When a folding chair opens, its rear legs come to rest against its front legs through a stop on top of each rear leg. The rear leg is a 22 mm tube with a 20 mm bore and an open end; a 6.3 mm rivet crosses it 20 mm below that end. The front leg, 22 mm plus its paint, crosses ahead at 47.5 degrees, and its rear surface meets the rear leg's axis 33 mm above the end. There the stop is pressed with 1,500 N while someone sits. Folded, the two legs lie parallel, 23 mm apart between axes, and the stop must end that movement too. Neither leg's paint may be damaged. The chair is used outdoors, and 200,000 stops are needed a year.

Plastic between the painted tubes protects both. The thrust passes 16 mm from the middle of the leg's rim and bends the stem with 1,500 × 16 = 24 N·m, or about 47 MPa. That is too much for plain polypropylene, so the cap is moulded in a 30% glass-filled grade.

A saddle of 11.5 mm radius, slightly larger than the painted front leg, spreads the contact along the tube. The head is 24 mm across, so its side meets the front leg just as the folded axes are 23 mm apart.

The stem is 36 mm long and 19.7 mm in diameter. The link rivet goes through its 6.7 mm hole, which holds the cap in and keeps the saddle facing forward.

The cap is cored from below to avoid a thick lump, with 3.5 mm behind the saddle. A 2 mm web across the hollow, running fore and aft, carries the thrust down into the stem.

The part in CadQuery (millimetres):

```python
"""Stop cap."""

from math import acos, asin, atan2, cos, degrees, hypot, radians, sin, sqrt
import cadquery as cq

TUBE = 22
REAR_WALL = 1
FRONT_LEAN = 60
SEAT_PIVOT_AT = 451  # along the front leg, from the ground bar
AB, BC, AD = 54, 80, 105
SEAT_TILT = 5.5
CAP_D, CAP_H, CAP_ROUND, CAP_DRAFT, CAP_ABOVE_C = 24, 35, 9, 1, 20
STEM_L, STEM_PLAY, STEM_LEAD, STEM_ROOT, CAP_CORE, CAP_WALL = 36, 0.3, 0.6, 0.3, 16, 3.5
SADDLE_R = 11.5  # room for the leg's powder coat
CAP_WEB, WEB_DROP = 2, 14  # a web across the hollow carries the saddle's thrust down into the stem
PAD_WALL = 2
PAD_GRIP = 1
RIB_DRAFT = 0.5
RIVET_HOLE = 6.7
FAR = 600  # a length that runs through the whole chair


def toward(angle):
    """The direction in the side plane that rises by this angle from +x."""
    return cq.Vector(cos(radians(angle)), 0, sin(radians(angle)))


def slope(v):
    return degrees(atan2(v.z, v.x))


TAB_REACH = (TUBE + CAP_D) / 2
C_ABOVE_TAB = AB + AD - sqrt(BC**2 - TAB_REACH**2)
CD = hypot(C_ABOVE_TAB, TAB_REACH)
BAR_Z = (TUBE - PAD_GRIP) / 2 + PAD_WALL
A = cq.Vector(0, 0, BAR_Z + SEAT_PIVOT_AT * sin(radians(FRONT_LEAN)))
B = A + toward(FRONT_LEAN) * AB
D = A + toward(-SEAT_TILT) * AD
BD = (D - B).Length
LINK_LEAN = slope(D - B) + degrees(acos((BC**2 + BD**2 - CD**2) / (2 * BC * BD)))
C = B + toward(LINK_LEAN) * BC
REAR_LEAN = slope(C - D) + degrees(asin(TAB_REACH / CD))
CAP = cq.Location(C + toward(REAR_LEAN) * CAP_ABOVE_C, cq.Vector(0, 1, 0), 90 - REAR_LEAN)
SADDLE = (
    CAP.inverse
    * cq.Location(B, cq.Vector(0, 1, 0), 90 - FRONT_LEAN)
    * cq.Location(cq.Vector(TUBE / 2 - SADDLE_R, 0, 0))
)  # along the front leg, touching its back

cap_head = (
    cq.Workplane("XY")
    .circle(CAP_D / 2)
    .extrude(CAP_H, taper=CAP_DRAFT)
    .edges(">Z")
    .fillet(CAP_ROUND)
    .cut(cq.Workplane(cq.Plane(SADDLE)).cylinder(FAR, SADDLE_R))
)

web = (
    cq.Workplane("XY", origin=(0, 0, -WEB_DROP))
    .rect(CAP_D, CAP_WEB)
    .extrude(WEB_DROP + CAP_H, taper=-RIB_DRAFT)
)
cap_hollow = (
    cq.Workplane("XY", origin=(0, 0, -STEM_L))
    .circle(CAP_CORE / 2)
    .extrude(STEM_L + CAP_H - CAP_WALL, taper=CAP_DRAFT)
    .edges(">Z")
    .fillet(CAP_ROUND - CAP_WALL)
    .cut(web)
    .cut(cq.Workplane(cq.Plane(SADDLE)).cylinder(FAR, SADDLE_R + CAP_WALL))
)

# the link rivet pins the cap with its saddle forward
rivet_hole = (
    cq.Workplane("XZ", origin=(0, 0, -CAP_ABOVE_C))
    .circle(RIVET_HOLE / 2)
    .extrude(CAP_D / 2, both=True)
)

cap = (
    cq.Workplane("XY")
    .circle((TUBE - STEM_PLAY) / 2 - REAR_WALL)
    .extrude(-STEM_L)
    .edges("<Z")
    .chamfer(STEM_LEAD)
    .union(cap_head)
    .edges("%CIRCLE")
    .filter(lambda e: abs(e.Center().z) < 1e-4)
    .edges(cq.selectors.RadiusNthSelector(0))
    .fillet(STEM_ROOT)
    .cut(cap_hollow)
    .cut(rivet_hole)
)

result = cap
```
